- Lies between a metal clamp and a carbon handlebar that is loaded to failure, two to a clamp. The bar must break from the test load and not from a notch at the clamp.
- Bar: 24 mm across, straight for this batch. Other bars will be bent where they are held.
- Clamp: two half-round seats, 30 mm across and 30 mm long. Their metal faces are 1 mm apart when closed on the bar. Each seat has a 5 mm hole in the middle of its crown, 4 mm deep.
- The clamp presses with up to 12 kN. The test adds 450 N either way, of which 289 N acts along the bar, 48 mm off its axis.
- It must stay in its half of the clamp while the bar is changed.
- Eight a year, plus new ones for each shape of bar.

Each shape of bar needs its own inside, so this is printed in PA12 powder, with no tool to change. It is a half shell, 24 mm inside, 30 mm outside and 30 mm long.

Both mouths are rounded by 2 mm on the inside, so that no edge bears on the carbon. That leaves 26 mm of full contact: 12,000 / (24 x 26) = 19 MPa. The 289 N at its 48 mm lever adds about 5 MPa near the mouths, and PA12 yields at about 45 MPa.

The shell stops 0.5 mm short of the bar's middle plane. Two of them thus keep the same 1 mm gap as the metal, and the screws' force goes into the bar. A 4.6 mm peg stands out 3 mm from the crown into the seat's hole and stops the liner from sliding along with the bar; its tip is chamfered. Thin tape holds it in during a change.

The model, in FreeCAD:

```python
"""Clamp liner. Printed anew to the bend of each bar, with rounded mouths, so that no edge bears on the carbon; this bar is straight in its clamps."""

import math

import FreeCAD as App
import Part
from FreeCAD import Vector

Z = Vector(0, 0, 1)
BAR_D = 24
CLAMP_L = 30
CLAMP_GAP = 1
SEAT_D, LINER_MOUTH, LINER_PEG = 30, 2, (5, 3)  # plastic half shells, located by a peg and stuck in with tape, lie between clamp and bar
LEAD_IN = 0.5


def peg(at, along, d, length):
    return Part.makeCylinder(d / 2, length, at, along)


r_in, r_out, y_end = BAR_D / 2, SEAT_D / 2, CLAMP_L / 2
x_mouth, y_mouth = r_in + LINER_MOUTH, y_end - LINER_MOUTH
bulge = LINER_MOUTH * math.sqrt(0.5)

wall = Part.Face(Part.Wire([
    Part.makePolygon([
        Vector(x_mouth, -y_end, 0),
        Vector(r_out, -y_end, 0),
        Vector(r_out, y_end, 0),
        Vector(x_mouth, y_end, 0),
    ]).Edges[i] for i in range(3)
] + [
    Part.Arc(
        Vector(x_mouth, y_end, 0),
        Vector(x_mouth - bulge, y_mouth + bulge, 0),
        Vector(r_in, y_mouth, 0),
    ).toShape(),
    Part.LineSegment(Vector(r_in, y_mouth, 0), Vector(r_in, -y_mouth, 0)).toShape(),
    Part.Arc(
        Vector(r_in, -y_mouth, 0),
        Vector(x_mouth - bulge, -y_mouth - bulge, 0),
        Vector(x_mouth, -y_end, 0),
    ).toShape(),
]))
part = wall.revolve(Vector(0, 0, 0), Vector(0, 1, 0), 360)
upper = Part.makeBox(SEAT_D + 2, CLAMP_L + 2, SEAT_D, Vector(-r_out - 1, -y_end - 1, CLAMP_GAP / 2))
part = part.common(upper)
part = part.fuse(peg(Vector(0, 0, SEAT_D / 2 - 1), Z, LINER_PEG[0] - 0.4, LINER_PEG[1] + 1)).removeSplitter()
part = part.makeChamfer(LEAD_IN, [max(part.Edges, key=lambda e: e.CenterOfMass.z)])

result = part
Part.show(result)
```
